The android's armoured shoe is made of a left and a right half, and their joint runs up the middle of the instep. Design the dark plate that covers the joint and frames the opening above it.

Datum: the floor point 43 mm in front of the ankle; y points back, z up. The shoe's surface is lofted through rounded ovals of exponent 2.4:

| z | half width | y front | y back |
|---|---|---|---|
| 80 | 37 | −23 | 72 |
| 100 | 35 | −12 | 92 |
| 125 | 34 | 0 | 99 |
| 150 | 33 | 8 | 88 |
| 168 | 32 | 11 | 76 |

At z = 100 and 125 the ovals are slightly egg-shaped: x is multiplied by a factor that falls evenly from 1.05 at the front to 0.95 at the back.

The opening is 8 mm wide at z = 114, 18 mm at 126 and 22 mm at the top. The shoe's rim is at z = 164, and its wall is 2.5 mm. Two holes of 3.1 mm run along y at x = ±12.2, z = 102. On each side a round cap of 40 mm covers the ankle, with its middle at z = 138 and its front edge at y = 20.

It carries no load but the odd kick. One shape should serve both feet; 80 a year.

The plate follows a surface curved in two directions, and 80 a year won't pay for a mould, so it is sintered in PA12 and painted grey.

Its inner face copies the shoe with 0.15 mm left for glue, and its outer face stands 3 mm off the shoe. That makes it 2.85 mm thick, stout enough for a kick when it is backed by the shoe all over.

Seen from the front it is a U. The closed part, from z 90 to 114, bridges the joint and ties the halves together. Two arms rise beside the opening, to 2 mm above the shoe's rim, and wrap round the ankle as far as y = 19, 1 mm short of the ankle caps. The outline is symmetric, so left and right are the same piece.

Two 2.5 mm pegs enter the holes, one in each half. They have 0.3 mm of room a side, which the glue fills, so they place the plate without fighting small errors in the halves. Both run along y, so it goes on with one straight push.

The part in CadQuery (millimetres):

```python
"""Instep guard."""

import math
import cadquery as cq

BOND = 0.15
SHOE = ((13, -37, 37, -95, 39, 2.1, 0.3), (30, -38, 38, -84, 43, 2.1, 0.26), (45, -39, 39, -56, 48, 2.3, 0.12), (60, -39, 39, -37, 56, 2.4, 0.04), (80, -37, 37, -23, 72, 2.4, 0),
        (100, -35, 35, -12, 92, 2.4, -0.05), (125, -34, 34, 0, 99, 2.4, -0.05), (150, -33, 33, 8, 88, 2.4, 0), (168, -32, 32, 11, 76, 2.4, 0))
AROUND, ALONG = 20, 16


def stations(rows):
    """How far along the outline each row lies, and the slopes of a curve through the rows that never overshoots them."""
    steps = [math.hypot(b[0] - a[0], max(abs(v - u) for u, v in zip(a[1:5], b[1:5]))) for a, b in zip(rows, rows[1:])]
    rates = [[(v - u) / h for u, v in zip(a, b)] for a, b, h in zip(rows, rows[1:], steps)]
    slopes = [rates[0], *([2 * p * q / (p + q) if p * q > 0 else 0 for p, q in zip(a, b)] for a, b in zip(rates, rates[1:])), rates[-1]]
    return [sum(steps[:k]) for k in range(len(rows))], slopes


RUN, SLOPES = stations(SHOE)


def row_at(share):
    reach = share * RUN[-1]
    k = min(max(sum(r <= reach for r in RUN) - 1, 0), len(SHOE) - 2)
    h = RUN[k + 1] - RUN[k]
    t = (reach - RUN[k]) / h
    return [(1 + 2 * t) * (1 - t) ** 2 * a + t * (1 - t) ** 2 * h * p + t * t * (3 - 2 * t) * b + t * t * (t - 1) * h * q
            for a, b, p, q in zip(SHOE[k], SHOE[k + 1], SLOPES[k], SLOPES[k + 1])]


def point(share, bearing):
    """The bearing is 0 in front, 90 on the outer side and 180 behind."""
    z, x0, x1, y0, y1, full, egg = row_at(share)
    u, v = math.sin(math.radians(bearing)), -math.cos(math.radians(bearing))
    r = (abs(u) ** full + abs(v) ** full) ** (-1 / full)
    return cq.Vector((x0 + x1) / 2 + (x1 - x0) / 2 * r * u * (1 + egg * r * v), (y0 + y1) / 2 + (y1 - y0) / 2 * r * v, z)


def normal(share, bearing):
    round_it = point(share, bearing + 1) - point(share, bearing - 1)
    up_it = point(share + 0.01, bearing) - point(share - 0.01, bearing)
    return round_it.cross(up_it).normalized()


def shoe(grow):
    """The body inside the surface, grown or shrunk by a wall."""
    sections = []
    bearings = [360 * k / AROUND - 180 for k in [*range(1, AROUND), 0]]
    for i in range(ALONG):
        share = i / (ALONG - 1)
        points = [point(share, b) + normal(share, b) * grow for b in bearings]
        if i in (0, ALONG - 1):
            level = sum(p.z for p in points) / AROUND
            points = [cq.Vector(p.x, p.y, level) for p in points]
        edge = cq.Edge.makeSpline(points, periodic=True, parameters=list(range(AROUND + 1)))
        sections.append(cq.Wire.assembleEdges([edge]))
    return cq.Workplane(obj=cq.Solid.makeLoft(sections))


def spot(z, bearing):
    """A place on the surface."""
    low, high = 0, 1
    for _ in range(20):
        share = (low + high) / 2
        low, high = (share, high) if row_at(share)[0] < z else (low, share)
    return point(share, bearing)


PEG_D = 2.5
PEG_LONG = 2.5

SHOE_TOP = 164
INSTEP = [(18, 90), (30, 102), (40, 126), (40, SHOE_TOP + 2), (11, SHOE_TOP + 2), (9, 126), (4, 114)]
rise = 3

# A prism along y through the symmetric outline
outline = INSTEP + [(-x, z) for x, z in reversed(INSTEP)]
window = cq.Workplane("XZ", origin=(0, 19, 0)).polyline(outline).close().extrude(219)

# The pegs of the glued plate
seat = spot(102, 19)
pegs = (
    cq.Workplane("XZ", origin=(0, seat.y + PEG_LONG, 0))
    .pushPoints([(seat.x, seat.z), (-seat.x, seat.z)])
    .circle(PEG_D / 2)
    .extrude(PEG_LONG + 5)
    .faces(">Y")
    .edges()
    .chamfer(0.4)
)

plate = shoe(rise).intersect(window).cut(shoe(BOND).cut(pegs))

result = plate
```
